A spraying drone stands on two skids. This part carries the body across them, at front and rear.

Datum: floor z = 0, aircraft centre x = y = 0.

- Skids: 25 mm tubes along x, axes at y = ±510, z = 15.5. Meet them at x = 403.
- Body posts: 22 mm round, standing at x = 315, y = ±110. Their lower ends are cut to sit on a 25 mm tube with its axis at z = 530.
- Two 16 mm square rails run along x beneath, at y = ±71, with their tops at z = 517.5.
- A 20 mm square cross bar ties the two legs together at z = 385, and stays brace it to the skids.
- The space between the skids must stay free for a vessel 880 mm long, lying across the aircraft.
- Laden landing at 2 g: about 430 N down at each post.
- All joints are welded. Rain and spray chemicals.
- 100 a year.

One bent tube joins both skids and both posts, with no welded corner where bending is high. It is 25 mm 6061, to suit the posts' cut ends.

The straight is 749 mm long, and each end bends by 82° at a 75 mm radius, three diameters. The legs reach outward to the skids and leave the middle free. Their ends are coped to 25 mm, so the weld runs round a close fit.

The wall is 4 mm because the posts are welded where the bar bends. If the corners gave no help, the moment would be 430 × 0.33 = 142 N m. On a section modulus of 1,206 mm³ that is 118 MPa, about the yield of softened 6061. With rigid corners it falls to about 45 MPa here, with 74 in the bends. The cross bar keeps the legs from spreading, which would add up to 430 × 0.07 = 30 N m. The truth lies between, so a drop test must confirm it. A 2 mm wall would see 184 MPa in the first case.

The model, in CadQuery:

```python
"""Hoop, drawn flat about the middle of its straight: x runs along the aircraft's y, and the legs point toward -y. HOOP_AT is the place of the one at x = 315."""

import math
import cadquery as cq

GEAR_D = 25
GEAR_BEND_R = 75
COPE_SHORT = 6
HOOP_WALL = 4
FOOT_D = 31
SKID_Y = 510
SKID_Z = FOOT_D / 2
HOOP_X, HOOP_Y, HOOP_Z, LEG_X = 315, 440, 530, 403
X, Y = cq.Vector(1, 0, 0), cq.Vector(0, 1, 0)
BOTH = (1, -1)


def tan(a):
    return math.tan(math.radians(a))


def cope(place, at, along, d):
    """The hole-saw cut that fits the piece at that place to a tube of diameter d through that point."""
    way = place.toLocalCoords(place.origin + along)
    plane = cq.Plane(origin=place.toLocalCoords(at), xDir=(1, 0, 0), normal=way)
    return cq.Workplane(plane).circle(d / 2).extrude(d, both=True)


LEG_FOOT, HOOP_CORNER = cq.Vector(LEG_X, SKID_Y, SKID_Z), cq.Vector(HOOP_X, HOOP_Y, HOOP_Z)
LEG_WAY = (HOOP_CORNER - LEG_FOOT).normalized()
HOOP_BEND = math.degrees(math.acos(-LEG_WAY.y))
HOOP_BAR = 2 * (HOOP_Y - GEAR_BEND_R * tan(HOOP_BEND / 2))
HOOP_LEG = (HOOP_CORNER - LEG_FOOT).Length - GEAR_BEND_R * tan(HOOP_BEND / 2) - COPE_SHORT
HOOP_AT = cq.Plane(
    origin=(HOOP_X, 0, HOOP_Z),
    xDir=Y,
    normal=Y.cross(cq.Vector(LEG_WAY.x, 0, LEG_WAY.z)),
)

# The right-hand end of the bend and of the leg
cos_a, sin_a = math.cos(math.radians(HOOP_BEND)), math.sin(math.radians(HOOP_BEND))
bend_x = HOOP_BAR / 2 + GEAR_BEND_R * sin_a
bend_y = -GEAR_BEND_R * (1 - cos_a)
end_x = bend_x + HOOP_LEG * cos_a
end_y = bend_y - HOOP_LEG * sin_a

path = (
    cq.Workplane("XY")
    .moveTo(-end_x, end_y)
    .lineTo(-bend_x, bend_y)
    .tangentArcPoint((-HOOP_BAR / 2, 0), relative=False)
    .lineTo(HOOP_BAR / 2, 0)
    .tangentArcPoint((bend_x, bend_y), relative=False)
    .lineTo(end_x, end_y)
)

part = (
    cq.Workplane(cq.Plane(origin=(-end_x, end_y, 0), xDir=(0, 0, 1), normal=(cos_a, sin_a, 0)))
    .circle(GEAR_D / 2)
    .circle(GEAR_D / 2 - HOOP_WALL)
    .sweep(path)
)
for s in BOTH:
    part = part.cut(cope(HOOP_AT, cq.Vector(LEG_X, s * SKID_Y, SKID_Z), X, GEAR_D))

result = part
```
